A manipulator's head turns by hand round a vertical axis, above a fixed brake disc 370 mm across and 12 mm thick. This bracket joins the head's tube to a floating brake caliper, and also ends the head's turn. Heights count from the disc's mid-plane.

- Head tube: steel, 194 mm outside, on the slew axis.
- Brake axis: vertical, 165 mm from the slew axis. A 30 mm shoe slides on it and must be guided.
- Caliper: two 19.8 mm posts slide 40 mm further out, 16 mm to either side. Its plate rests on the bracket at height 41; return springs round the posts press on the underside.
- Underside no lower than 12 mm.
- Brake drag: 3.1 kN, shared by shoe and posts.
- End of turn: the bracket's flanks strike a 52 mm rubber ring on the disc at 168 mm radius, height 9 to 37, with 21 kN. The head should keep at least 325 degrees.
- 40 a year, indoors.

One plate can do all three jobs if it is thick enough to guide and strong enough to strike. I laser-cut it from 25 mm S355 and finish the sliding bores: 30.2 mm for the shoe and 20 mm for the posts, 0.2 mm of play each. It lies from height 16 to 41, so 21 mm of its flank meets the rubber.

The flanks decide the turn, so the neck is only 42 mm wide. With the rubber squeezed 7 mm, that leaves 332 degrees. Where the neck starts to widen, 25 mm in from the blow, 21 kN gives 525 Nm on 7,350 mm³, or 71 MPa. From there it spreads to 80 mm at the tube, where a 194.4 mm saddle locates it for welding. The nose widens to 66 mm round the posts. Beside the shoe's bore only 5.9 mm of wall is left, just where the rubber presses. The shoe backs it, but that blow is to be tested.

The model, in OpenSCAD:

```openscad
// Slew brake bracket. The origin is on the brake axis at the underside, which lies at height 16; x points away from the slew axis.

$fn = 96;

WELD_GAP = 0.4;
COLUMN_D = 194;
SLEW_BRAKE_R = 165;
PAD_D = 30;
GUIDE_PLAY = 0.2;
BRACKET_T = 25;
BRACKET_W = 80;
BRACKET_NOSE = [58, 66];
STRIKER_W = 42;
CALIPER_POSTS = [[40, -16], [40, 16]];
CALIPER_POST_D = 20;
eps = 0.01;

// An outline that is symmetric about x, from its corners on the +y side.
function both_halves(corners) = concat(
    [for (c = corners) [c[0], -c[1], c[2]]],
    [for (i = [len(corners) - 1 : -1 : 0]) corners[i]]
);

function unit(v) = v / norm(v);

// The points of a corner at p, between its neighbours a and b, rounded by r.
function rounded(a, p, b, r) =
    r == 0 ? [p] :
    let (
        u = unit(a - p),
        v = unit(b - p),
        half_angle = acos(u * v) / 2,
        centre = p + unit(u + v) * r / sin(half_angle),
        start = p + u * r / tan(half_angle) - centre,
        sweep = 180 - 2 * half_angle,
        turn = u[1] * v[0] - u[0] * v[1] > 0 ? 1 : -1,
        steps = ceil($fn * sweep / 360)
    )
    [for (i = [0 : steps])
        let (t = turn * sweep * i / steps)
        centre + [start[0] * cos(t) - start[1] * sin(t),
                  start[0] * sin(t) + start[1] * cos(t)]];

// A polygon; the third number of a corner is its radius.
module outline(corners) {
    n = len(corners);
    xy = [for (c = corners) [c[0], c[1]]];
    polygon([for (i = [0 : n - 1])
        each rounded(xy[(i + n - 1) % n], xy[i], xy[(i + 1) % n], corners[i][2])]);
}

// Plain holes, up from the underside.
module drill(diameter, spots, depth) {
    for (spot = spots)
        translate([spot[0], spot[1], -eps])
            cylinder(d = diameter, h = depth + 2 * eps);
}

// Guides the shoe and the caliper's two posts, and strikes the rubber ring with its flanks; root is the outline that ties it to the head's tube.
module brake_bracket(root) {
    nose = BRACKET_NOSE[0];
    width = BRACKET_NOSE[1];
    half = [[-27, STRIKER_W / 2, 0], [20, STRIKER_W / 2, 6], [29, width / 2, 6], [nose, width / 2, 8]];
    difference() {
        linear_extrude(BRACKET_T)
            union() {
                outline(both_halves(half));
                outline(root);
            }
        drill(PAD_D + GUIDE_PLAY, [[0, 0]], BRACKET_T);
        drill(CALIPER_POST_D, CALIPER_POSTS, BRACKET_T);
    }
}

radius = SLEW_BRAKE_R;
tube = COLUMN_D;

heel = round(sqrt(pow(tube, 2) - pow(BRACKET_W - 14, 2)) / 2) - radius;

difference() {
    brake_bracket(both_halves([[heel, BRACKET_W / 2, 0], [-56, BRACKET_W / 2, 10], [-27, STRIKER_W / 2, 0]]));
    drill(tube + WELD_GAP, [[-radius, 0]], BRACKET_T, $fn = 360);
}
```
